This part carries two folding blades on a drone's rotor. Heights are from the rotor's top face.

- Below: a shaft head 15.96 mm across and 3 mm high centres it; four M4 threads lie on a 15.5 mm radius, at 45° to the line of the blades.
- Blades: two pivots, 39 mm each side of the centre, each with an M6 bolt from above. Each blade's eye is 38 mm across. With its washers and spring it takes 15.7 mm of height, under a top plate that shares the load.
- Each blade must stop at 94° either way. Its eye has shoulder corners 8 mm out from the pivot and 19 mm to each side.
- Load: 4.5 kN outward per blade at 3,780 rpm, 216 N lift, 10 N m torque.

The rotor must be trimmed for balance across the blades. Outdoors, 400 a year.

Blade pull governs, so the hub is milled from 7075-T6. Pads of 22 mm, 7 mm high and threaded M6, sit under the pivots. The necks between them and the centre are 14 × 7 mm. The top plate takes about half of the 4.5 kN, so each neck sees about 23 MPa of direct pull.

Turned 94°, a blade's shoulder corner reaches 19.5 mm back from its pivot. A 39 mm long centre block ends exactly there and stops both blades in both directions. It rises to 22.7 mm, level with the blade stacks, so the top plate lies flat on it.

A 4 mm flange, 40 mm across, takes the four M4 screws beside the 14 mm wide block. A 16 mm recess, 3.5 mm deep, fits the shaft head without bottoming. Two windows lighten the block. Between them an M3 hole runs crosswise, for balancing screws on either side. The part is anodised with its fits masked.

CAD program (CadQuery, mm):

```python
"""Hub. Its centre block stops the blades at both ends of their fold."""

import cadquery as cq

CLEAR = {2: 2.4, 3: 3.4, 4: 4.5, 5: 5.5, 6: 6.6}  # ISO 273 medium clearance holes
LEAD_IN = 0.4                                    # chamfer at the mouth of a bore
SHIM_T = 0.5
SHAFT_HEAD, HUB_SCREW_R = (16, 3), 15.5
PIVOT, EYE_R, STRAP_R, WAIST, HUB_R, HUB_FLANGE, HUB_EYE = 39, 19, 14, 7, 20, 4, 7
HUB_BLOCK = PIVOT - EYE_R - 0.5
ROOT_T = 14
WAVE_GAP = 0.7                                   # fitted height of the wave spring that sets a blade's friction
HUB_TOP = HUB_EYE + ROOT_T + 2 * SHIM_T + WAVE_GAP

PIVOTS = [(PIVOT, 0), (-PIVOT, 0)]


def dogbone(eye, waist, height, middle=0):
    body = (
        cq.Workplane("XY")
        .rect(2 * PIVOT, 2 * waist)
        .extrude(height)
        .pushPoints(PIVOTS)
        .circle(eye)
        .extrude(height)
    )
    if middle:
        body = body.pushPoints([(0, 0)]).circle(middle).extrude(height)
    return (
        body.edges("|Z")
        .filter(lambda e: abs(abs(e.Center().y) - waist) < 0.01)
        .fillet(4.2 if eye < STRAP_R else 8)
    )


HUB_WINDOW = (10, 7)
WINDOW_X = 11.5
TRIM_Z = 13

block = (
    cq.Workplane("XY")
    .rect(2 * HUB_BLOCK, 2 * WAIST)
    .extrude(HUB_TOP)
    .edges("|Z")
    .fillet(0.5)
)
windows = (
    cq.Workplane("XZ", origin=(0, WAIST, TRIM_Z))
    .pushPoints([(WINDOW_X, 0), (-WINDOW_X, 0)])
    .rect(*HUB_WINDOW)
    .extrude(2 * WAIST)
    .edges("|Y")
    .fillet(3.2)
)
# for the screws that trim the balance across the blades
trim_hole = cq.Workplane("XZ", origin=(0, WAIST, TRIM_Z)).circle(3 / 2).extrude(2 * WAIST)

hub = (
    dogbone(STRAP_R - 3, WAIST, HUB_EYE)
    .union(dogbone(STRAP_R - 3, WAIST, HUB_FLANGE, HUB_R))
    .union(block)
    .cut(windows)
    .pushPoints([(0, 0)])
    .circle(SHAFT_HEAD[0] / 2)
    .cutBlind(SHAFT_HEAD[1] + 0.5)
    .edges(cq.selectors.NearestToPointSelector((0, 0, 0)))
    .chamfer(LEAD_IN)
    .polarArray(HUB_SCREW_R, 45, 360, 4)
    .circle(CLEAR[4] / 2)
    .cutBlind(HUB_FLANGE)
    .pushPoints(PIVOTS)
    .circle(6 / 2)
    .cutBlind(HUB_EYE)
    .cut(trim_hole)
)

result = hub
```
